This bracket on a freezer's front carries the door, its closer and its opening stop. Positions are from the pivot axis; heights are from the face the door turns on.

- Cabinet front: 33 mm behind. Three M6 threads: 44 mm left and 0 mm, both 15 mm down; 22 mm left, 25 mm down.
- A 10 mm pivot pin and a 10 mm stop pin stand upright and must not turn or loosen. The stop pin is 6.5 mm right, 17.9 mm behind.
- The door weighs about 15 kg. Hauling on it wide open, 150 N at 681 mm, puts 5.4 kN on the stop pin.
- With the door shut, its four screws are driven from below past the bracket. Heads are 11.2 mm across, at 47 left/15 front, 34 left/15 front, 47 left/2 front and 25 left/8 behind.
- Room: 38 mm down, 30 mm to the front, 18 mm to the right.
- 3,000 a year, in a damp 30 °C room.

The stop's 5.4 kN is the main load. In 5 mm plate, a 10 mm pin bears with 5,400 N / (10 x 5 mm²) = 108 MPa, against a yield of 235 MPa for S235. How far the pins tilt under that load is still to be tested.

One laser-cut piece, folded once, gives an upright flange for the cabinet and a level shelf for the door. It is 70.5 mm wide. The pins are welded into the shelf, so neither can turn, and the whole is then zinc plated.

The shelf would hide all four of the door's screws. Its front left corner is cut off at 45°, which frees three of them. A 12 mm hole lets the fourth one's head through.

The stop pin's hole begins right beside the bend, and the upper M6 holes are less than 2 mm from it. Folding would pull them out of shape, so they are drilled afterwards. The flange also has two 5 mm holes low down.

The part in FreeCAD (millimetres):

```python
"""Lower hinge.

The origin is on the floor, at the middle of the cabinet's front; x points right, y to the back.
The pivot axis stands at x = 358, y = -33, and the face the door turns on is at z = 166.
"""

import math

import FreeCAD as App
import Part
from FreeCAD import Vector

X, Y, Z = Vector(1, 0, 0), Vector(0, 1, 0), Vector(0, 0, 1)
SIDES = (-1, 1)
HALF = 373.5
BASE = 128
FRONT = -57
DOOR_LOW = 173
PIVOT = Vector(358, -33, 0)
SEAT_X, SEAT_Z, SEAT_HALF = 336, 151, 22  # middle of the two main screws, and their distance from it
SEAT_HOLES = [(-SEAT_HALF, 0), (SEAT_HALF, 0), (0, -10)]
LOWER_T = 5
LOWER_X = SEAT_X - 33
SHOE_T = 6
SHOE_SCREWS = [Vector(x, y, DOOR_LOW) for x, y in ((311, -48), (324, -48), (311, -35), (333, -25))]
HINGE_Z = DOOR_LOW - SHOE_T - 1
PIN_D = 10
STOP_R = 19
STOP_ANGLE = 70
STOP = PIVOT + App.Rotation(Z, STOP_ANGLE).multVec(X * STOP_R)


def holes(places, axis, d, reach=8):
    return [Part.makeCylinder(d / 2, 2 * reach, at - axis * reach, axis) for at in places]


def folded(left, right, front, low, top, t, r):
    """Sheet folded from upright to level, with inside radius r and its back at y = 0."""
    cy, cz = -t - r, top - t - r  # centre of the fold

    def bend(radius):
        k = radius * math.sqrt(0.5)
        return Part.Arc(
            Vector(left, cy + radius, cz),
            Vector(left, cy + k, cz + k),
            Vector(left, cy, cz + radius),
        ).toShape()

    outer = [Vector(left, cy, top), Vector(left, front, top), Vector(left, front, top - t), Vector(left, cy, top - t)]
    foot = [Vector(left, -t, cz), Vector(left, -t, low), Vector(left, 0, low), Vector(left, 0, cz)]
    edges = [bend(r + t)]
    edges += [Part.makeLine(a, b) for a, b in zip(outer, outer[1:])]
    edges += [bend(r)]
    edges += [Part.makeLine(a, b) for a, b in zip(foot, foot[1:])]
    return Part.Face(Part.Wire(edges)).extrude(X * (right - left))


left = LOWER_X
hinge = folded(left, HALF, FRONT - 2, BASE + 2, HINGE_Z, LOWER_T, LOWER_T)

corner = [
    Vector(left, -18, HINGE_Z),
    Vector(left, FRONT - 2, HINGE_Z),
    Vector(left + 41, FRONT - 2, HINGE_Z),
    Vector(left, -18, HINGE_Z),
]
hinge = hinge.cut(Part.Face(Part.makePolygon(corner)).extrude(Z * -LOWER_T))

low_corners = [
    e for e in hinge.Edges
    if abs(e.CenterOfMass.z - (BASE + 2)) < 0.001 and abs(e.Length - LOWER_T) < 0.001
]
hinge = hinge.makeFillet(4, low_corners)

cuts = holes(SHOE_SCREWS[-1:], Z, 12, 15)  # way for the head of the door's fourth screw
cuts += holes([Vector(SEAT_X + u, 0, SEAT_Z + v) for u, v in SEAT_HOLES], Y, 6.6)
cuts += holes([Vector(SEAT_X + s * SEAT_HALF, 0, SEAT_Z - 13) for s in SIDES], Y, 5)
cuts += holes([at + Z * HINGE_Z for at in (PIVOT, STOP)], Z, PIN_D)

result = hinge.cut(cuts).removeSplitter()
Part.show(result)
```
